This part carries a delivery robot's goods compartment. Positions are (x across, y away from the door) from the robot's axis, in mm.

- Posts below, threaded M6: (±150, 70), (±150, −75).
- Posts above, threaded M6: (±148, 92), (±144, −113). The latter pair has 4 mm dowels at y −103.
- Side rails on both faces, bolted M4: (±168, 0), (±182, 0).
- Hung below: switch panel, M4, (±35, 162); battery, M3, (−132, 125), (−44, 125).
- Speakers above, M3: (±58.4, 189), (±107.3, 166.2).
- The compartment has a moulding mark at (0, 40).
- An upright drive plate, 160 wide, back face at y −117, is held by M3 screws at x ±42. The deck is lowered past an M5 button head at x 0, 9.5 wide and 2.75 high, and M3 screw ends at x ±62.
- The door sinks in front of the deck, its side edges reaching back to y −124.
- A sheet 260 x 3 slides through at y −104 to −101.
- Cable grommets for 28 mm holes: (±150, 43).
- Shell inside radius: 205.9.
- Load: 10 kg, and a 100 N push.
- 1,000 a year.

Nearly everything here is a hole in one plane, so the deck is a flat laser-cut plate, with threads and dowel holes finished in a jig.

The drive plate's screws set the thickness. They enter the deck's front edge, and 6.35 mm leaves 1.7 mm of metal above and below an M3 thread. The next stock size down, 4.76 mm, would leave 0.9. For 10 kg of goods the plate is far stronger than it needs to be. Aluminium 6061 keeps it light at this height and takes threads.

The outline is a circle of radius 203.5 with a flat front. A slot of 266 x 7 mm passes the sliding sheet with 3 mm at each end. Three small notches in the front edge let the deck down past the drive plate's screw head and screw ends. A 12 mm hole clears the moulding mark, so the compartment sits flat.

The model, in OpenSCAD:

```openscad
// Deck.

$fn = 96;

BOTH = [-1, 1];
CLEAR_4 = 4.5;
CLEAR_6 = 6.6;
SKIN_Y = -101;
SKIN_W = 260;
THICK = 3.04;
DECK_T = 6.35;
DOWEL_D = 4;
PRESS = 0.03;
GROMMET_HOLE = 28;
DECK_R = 203.5;
LOWER_UPRIGHTS = [for (y = [70, -75], sx = BOTH) [sx * 150, y]];
UPPER_UPRIGHTS = [for (sx = BOTH) [sx * 148, 92]];
JAMBS = [for (sx = BOTH) [sx * 144, -113]];
JAMB_DOWEL = [0, 10];
TRUNKS = [for (sx = BOTH) [sx * 150, 43]];
RAIL_SCREWS = [for (sx = BOTH, x = [168, 182]) [sx * x, 0]];
LINER_GATE = [0, 40];
DRIVE_FACE = -120;
DRIVE_W = 160;
DRIVE_BACK = DRIVE_FACE + THICK;
DRIVE_HEADS = [for (sx = BOTH) [sx * 42, DECK_T / 2]];
GUIDE_X = 62;
SPEAKER_R = 196;
SPEAKER_ANGLE = 25;
SPEAKER_HOLES = [for (sx = BOTH) [sx * 27, 0]];
RESERVE_AT = [-88, 125];
RESERVE_HOLES = [for (sx = BOTH) [sx * 44, 0]];
PANEL_Y = 180;
PANEL_SCREWS = [for (sx = BOTH) [sx * 35, PANEL_Y - 18]];

function spread(centres, offsets) = [for (c = centres, o = offsets) c + o];

module holes(points, d) {
    for (at = points)
        translate(at) circle(d = d);
}

module rounded_rectangle(w, h, r) {
    offset(r = r) square([w - 2 * r, h - 2 * r], center = true);
}

// Holes along y that reach that far to both sides of the plane at y; the points are [x, z].
module drill(y, points, d, depth = 8) {
    for (at = points)
        translate([at[0], y, at[1]])
            rotate([90, 0, 0])
                cylinder(d = d, h = 2 * depth, center = true);
}

module speaker_screws(d) {
    for (s = BOTH)
        rotate(-s * SPEAKER_ANGLE)
            translate([0, SPEAKER_R])
                holes(SPEAKER_HOLES, d);
}

module deck_outline(r, front, notch) {
    difference() {
        circle(r, $fn = 360);
        translate([-250, JAMBS[0][1] - 9 - 200]) square([500, 200]);
        translate([0, front - 100]) rounded_rectangle(notch, 200, 4);
        holes(concat(UPPER_UPRIGHTS, JAMBS), CLEAR_6);
        holes(TRUNKS, GROMMET_HOLE);
    }
}

difference() {
    linear_extrude(DECK_T)
        difference() {
            deck_outline(DECK_R, DRIVE_BACK, DRIVE_W + 12);
            for (i = [-1:1])  // these pass the screws that stand out behind the drive plate
                translate([i * GUIDE_X, DRIVE_BACK]) rounded_rectangle(14, 9, 2);
            translate([0, SKIN_Y - 0.5])  // the sheet slides through this
                rounded_rectangle(SKIN_W + 6, 7, 2);
            holes(spread(JAMBS, [JAMB_DOWEL]), DOWEL_D - PRESS);
            holes(LOWER_UPRIGHTS, CLEAR_6);
            holes(RAIL_SCREWS, CLEAR_4);
            holes([LINER_GATE], 12);  // clears the compartment's moulding mark
            holes(PANEL_SCREWS, 4);
            speaker_screws(3);
            holes(spread([RESERVE_AT], RESERVE_HOLES), 3);
        }
    drill(DRIVE_BACK, DRIVE_HEADS, 3, SKIN_Y - DRIVE_BACK);
}
```
